An electronic fuse monitor for 230 to 690 V needs a rear closure that also supports its circuit board, 30,000 a year, in air of up to 55 °C. With heights from the fuses' middle and depths back from the board's rear face, it lies in a recess of the fuse carrier that is 82 mm wide, is free from a height of 32.7 mm down to the carrier's lower edge, where its floor runs out 66 mm below the fuses' middle, and has a floor arched to a radius of about 1350 mm, 17.7 mm deep at the fuses' middle; four 2.9 mm screws at ±16.5 mm across, 12 mm up and 30.5 mm down, come forward from 8 mm cups whose seats are 21 mm deep. Six sprung contact strips, 3.3 mm wide, run from the board through it to the fuses at 0 and ±33 mm across, with their lower faces 19.3 mm up and 27.7 mm down, and each fuse presses its strips downward.

The closure sits among live strips, so it is an insulator: flame-retardant polycarbonate, moulded. The plate is 2 mm thick and follows the recess's arch, which keeps it level with the carrier's front to 0.1 mm. At 80.8 mm wide it has 0.6 mm of play on each side.

Four posts, 7 mm across at the plate, reach forward to the board and back into the carrier's cups. The screws run through them, so their pull goes straight from cup to board and doesn't bend the plate. The holes taper from 3.7 to about 3.3 mm, which gives the mould its draft and still clears the screws.

Each contact strip passes through an opening 6 mm wide and 7.2 mm high. The opening's lower edge lies right under the strip and props it when a fuse presses down, which takes load off the soldered end. The plate's lower edge is rounded by a 3.4 mm bead, which alone stands proud of the carrier's front, by 0.7 mm.

The model, in CadQuery:

```python
"""Back plate. Closes the monitor and carries its board.

x runs across, y back and z up from the fuses' middle; the board's rear face lies at y = -54.
"""

import cadquery as cq

DRAFT = 0.6
WALL = 2
POLE_PITCH = 33
POLES = (-POLE_PITCH, 0, POLE_PITCH)
PARTITION = POLE_PITCH / 2
LUG_Z = 23.5
BAY_HALF = 41
FRONT = -40
CROWN_R = 1350
CROWN_Z = 65
PANE_FOOT = 32.7
PLATE_HALF = 40.4
PLATE_BOTTOM = -62.5
BOARD_Y = -54
POSTS, POST_SEAT, POST_HOLE = [(x, z) for z in (12, -30.5) for x in (-PARTITION, PARTITION)], -33, 3.4
TAP_REACH = 6
TAP_CRANK = 10
TAP_THICK = 0.4
TAPS = [(x, z + TAP_REACH) for z in (LUG_Z, -LUG_Z) for x in POLES]


def crown(inset):
    """All that lies behind the carrier's arched front, set back by inset."""
    return (
        cq.Workplane("YZ", origin=(-BAY_HALF, FRONT + CROWN_R, CROWN_Z))
        .circle(CROWN_R - inset)
        .extrude(2 * BAY_HALF)
    )


plate = (
    cq.Workplane("XY")
    .box(2 * PLATE_HALF, -30 - (FRONT - 1), PANE_FOOT - 0.15 - PLATE_BOTTOM, centered=(True, False, False))
    .translate((0, FRONT - 1, PLATE_BOTTOM))
    .intersect(crown(0.1))
)

# rounded lower edge
lower_edge = cq.Workplane("YZ", origin=(-PLATE_HALF, -33, PLATE_BOTTOM)).circle(3.4 / 2).extrude(2 * PLATE_HALF)
plate = plate.union(lower_edge).cut(crown(WALL + 0.1))

# Posts, and openings for the voltage taps
for x, z in POSTS:
    middle = FRONT + 1 + (z - CROWN_Z) ** 2 / (2 * CROWN_R)
    outer = cq.Workplane("XZ", origin=(x, middle, z)).circle(7 / 2).extrude(middle - BOARD_Y, taper=DRAFT)
    inner = cq.Workplane("ZX", origin=(x, middle, z)).circle(7 / 2).extrude(POST_SEAT - middle, taper=DRAFT)
    plate = plate.union(outer).union(inner)

post_holes = (
    cq.Workplane("XZ", origin=(0, POST_SEAT, 0))
    .pushPoints(POSTS)
    .circle((POST_HOLE + 0.3) / 2)
    .extrude(POST_SEAT - BOARD_Y, taper=DRAFT)
)
plate = plate.cut(post_holes)

bottom, top = -TAP_CRANK - TAP_THICK / 2, -3
openings = (
    cq.Workplane("XZ", origin=(0, -30, (bottom + top) / 2))
    .pushPoints(TAPS)
    .rect(2 * 3, top - bottom)
    .extrude(-30 - (FRONT - 1))
)
plate = plate.cut(openings)

result = plate
```
